Several 20 mm shafts in a packing machine run in bearings on flat plates 8 to 12 mm thick. One housing, used at six places, is to carry them all.

- Bearings: 6004 (20 × 42 × 12 mm). Most places need one, at the end away from the plate. Two overhung shafts need a pair in one housing.
- Plate: flat, with a shaft hole of at most 30 mm.
- Tightest place, measured from the plate's face: a chain on a 15-tooth sprocket begins at 22 mm, and its inner edge runs at 24 mm radius. The sprocket's teeth begin at 27 mm.
- Worst load, in a jam: 42.6 N m on an overhung shaft. That is 1,400 N of chain pull at 30.5 mm radius, 31 mm from the plate, and 950 N on a crank pin at 45 mm radius, 74 mm from the plate.
- Dry room, some chain oil.
- 1,800 a year.

A pair of bearings, 12 mm each, with a 2 mm shoulder between them makes the housing 26 mm long. That stops 1 mm short of the sprocket's teeth. A single bearing uses the outer seat, so one shape serves all six places.

The part is round, so it is turned from S235 and blackened. The shoulder, bored 37 mm, stands between the seats, which are therefore bored from both ends. Each is 0.012 mm under the bearing's 42 mm, for a press fit.

The chain shapes the outside. The body is 54 mm across up to 21 mm from the plate, just before the chain begins. From there the nose is 47 mm, which runs inside the chain's 24 mm radius with 0.5 mm to spare. A straight 54 mm body would hit the links.

The flange is 84 mm across and 8 mm thick, with three M6 screws on a 68 mm circle. There the hexagon heads clear the body by about 1 mm and still lie wholly on the flange.

The part in CadQuery (millimetres):

```python
"""Bearing housing. Takes a bearing 6004 at each end."""

import cadquery as cq

CLEAR = {3: 3.4, 4: 4.5, 5: 5.5, 6: 6.6, 8: 9, 10: 11}  # ISO 273 medium
PRESS = 0.012  # the interference of a bearing's outer ring in its seat
BEARINGS = {6001: (12, 28, 8), 6002: (15, 32, 9), 6004: (20, 42, 12), 6205: (25, 52, 15)}  # ISO 15
BEARING_SEATS = {number: outside - PRESS for number, (_, outside, _) in BEARINGS.items()}  # M7

HOUSING_CIRCLE, HOUSING_FLANGE, HOUSING_LENGTH = 68, 8, 26

seat = BEARING_SEATS[6004] / 2
edge = 0.5

housing = (
    cq.Workplane("XZ")
    .polyline([
        (seat + edge, 0),
        (84 / 2 - edge, 0),
        (84 / 2, edge),
        (84 / 2, HOUSING_FLANGE),
        (54 / 2, HOUSING_FLANGE),
        (54 / 2, HOUSING_LENGTH - 5),
        (47 / 2, HOUSING_LENGTH - 5),
        (47 / 2, HOUSING_LENGTH - edge),
        (47 / 2 - edge, HOUSING_LENGTH),
        (seat + edge, HOUSING_LENGTH),
        (seat, HOUSING_LENGTH - edge),
        (seat, HOUSING_LENGTH - 12),
        (37 / 2, HOUSING_LENGTH - 12),
        (37 / 2, 12),
        (seat, 12),
        (seat, edge),
    ])
    .close()
    .revolve(360, (0, 0, 0), (0, 1, 0))
)

housing = housing.cut(
    cq.Workplane("XY")
    .polarArray(HOUSING_CIRCLE / 2, 0, 360, 3)
    .circle(CLEAR[6] / 2)
    .extrude(HOUSING_FLANGE)
)

result = housing
```
